At the wrist of a palletizing robot the gripper's air and electric lines plug in, and both connectors need a firm mount. The wrist's side offers two M6 threads, 44 mm apart, on one long flat pad. The connectors must point along that side, at right angles to the screws: a bulkhead union with an M20 × 1.5 shank and 24 mm hexagon, and a panel socket with an M16 × 1.5 shank and 19 mm hexagon. Each stands 14 to 16 mm proud of its mounting face. Crews change grippers often, so reckon with a 200 N pull from a snagged hose. It is a dusty, splashed place, and 300 are needed a year.

Two faces at right angles are what rolled angle already has, so I saw 70 mm lengths of 50.8 × 50.8 × 6.35 mm steel angle. There is no bending and no welding.

One leg has two 6.6 mm holes, 44 mm apart and 32 mm from the heel. The upright leg has the M20 × 1.5 and M16 × 1.5 threads, tapped straight into the steel, so neither connector needs a nut behind. They stand 34 mm apart, which leaves about 9 mm between the corners of the hexagons, and 32 mm up, clear of the lower leg. The connectors end before they reach the fixing screws, so a key still gets to those while nothing is plugged in.

A 200 N pull at 26 mm above the lower leg makes 5.2 N m, or 11 MPa at the root. The bracket is tumbled and powder-coated, with plugs in the M20 and M16 threads, since powder would choke them.

The part in CadQuery (millimetres):

```python
"""Outlet bracket."""

import cadquery as cq

CLEAR = {3: 3.4, 4: 4.5, 5: 5.5, 6: 6.6, 8: 9, 10: 11, 12: 13.5, 16: 17.5, 20: 22}
UNION_THREAD = 20
STRAP_SHEET = 6.35
OUTLET_LEG = 50.8
OUTLET_WIDTH = 70
OUTLET_PITCH = 34
OUTLET_THREAD = 16


def pair_of(pitch, x=0):
    return [(x, v * pitch / 2) for v in (-1, 1)]


OUTLET_SPOTS = pair_of(44, 32)
OUTLETS = [(y, 32) for _, y in pair_of(OUTLET_PITCH)]

bracket = (
    cq.Workplane("XZ")
    .polyline([
        (0, 0),
        (OUTLET_LEG, 0),
        (OUTLET_LEG, STRAP_SHEET),
        (STRAP_SHEET, STRAP_SHEET),
        (STRAP_SHEET, OUTLET_LEG),
        (0, OUTLET_LEG),
    ])
    .close()
    .extrude(OUTLET_WIDTH / 2, both=True)
)

bracket = bracket.cut(
    cq.Workplane("XY").pushPoints(OUTLET_SPOTS).circle(CLEAR[6] / 2).extrude(STRAP_SHEET)
)

for place, d in zip(OUTLETS, (OUTLET_THREAD, UNION_THREAD)):
    bracket = bracket.cut(
        cq.Workplane("YZ").pushPoints([place]).circle(d / 2).extrude(STRAP_SHEET)
    )

result = bracket
```
